A hand sprayer draws 0.67 ml from its bottle at each squeeze, and the same volume of air must get in. Liquid must not get out when the sprayer is tipped or laid down.

The valve goes in a flat polypropylene wall, 1.6 mm thick, that closes the bottle's mouth. Datum: the wall's underside, which is the bottle side.
- Hole for the valve: 2 mm, at the centre.
- Air holes: two of 1 mm, 2.3 mm either side of the centre.
- Room below: 8.6 mm across; a hose and a ring stand next to it.
- Room above: 7.4 mm across, open at the top.

It is pushed in by hand from the bottle side and must stay there without glue. The liquid is water with mild detergent, at 5 to 40 °C. Quantity: 50,000 a year.

An umbrella in silicone does both jobs without a spring. Its skirt, 7.6 mm across, covers both air holes, which reach out to 2.8 mm from the centre. Unfitted, the rim stands 0.35 mm above the wall's face, so in place it is always lightly pressed on. Low pressure in the bottle bends it open, and liquid on its back presses it tighter.

The stem is 2 mm thick and holds with a 2.9 mm bead behind the wall. Its end is carried on as a tail 1.8 mm thick and 20 mm long, whose tip tapers to 1.2 mm to find the hole. Silicone stretches enough for the bead to come out of the mould, and to go through the hole if it is pulled.

The tail is put in by hand from the bottle side and pulled through wet from above. A push alone is likely to jam the valve: the bead has twice the hole's section (6.6 against 3.1 mm²), and a push makes the soft stem thicker. Of a short end that tapers to 1.2 mm, only the last 0.7 mm would be thinner than the hole, so nothing would come out behind the wall to pull on.

The wall is the floor of a cup whose rim stands 9 mm above the datum. When the bead meets the hole, 11 mm of the tail stand out of the cup for the fingers; a 10 mm tail would leave 1 mm. The tail stays on, and ends 23.6 mm above the datum.

It is compression moulded, parted behind the sealing lip so that no flash lies on it, and vented at the tail's tip, where air would be caught. Opening pressure and tightness need a test.

The model, in CadQuery:

```python
"""Vent valve."""

import cadquery as cq

FLANGE_T = 1.6
VENT_STEM = 2
TAIL_D, TAIL_L = 1.8, 20  # pulls the bead through the hole


def make_vent_valve():
    """An umbrella whose rim presses on the wall's underside."""
    r = VENT_STEM / 2
    return (
        cq.Workplane("XZ")
        .polyline([
            (0, -1.3),
            (1.5, -1.3),
            (3.8, -0.45),
            (3.8, 0.35),
            (3.4, 0.35),
            (1.5, -0.5),
            (r, -0.5),
            (r, FLANGE_T),
            (r + 0.45, FLANGE_T),
            (r + 0.45, FLANGE_T + 0.5),
            (TAIL_D / 2, FLANGE_T + 2),
            (TAIL_D / 2, FLANGE_T + TAIL_L),  # the last 2 mm taper to find the hole
            (0.6, FLANGE_T + 2 + TAIL_L),
            (0, FLANGE_T + 2 + TAIL_L),
        ])
        .close()
        .revolve(360, (0, 0, 0), (0, 1, 0))
    )


result = make_vent_valve()
```
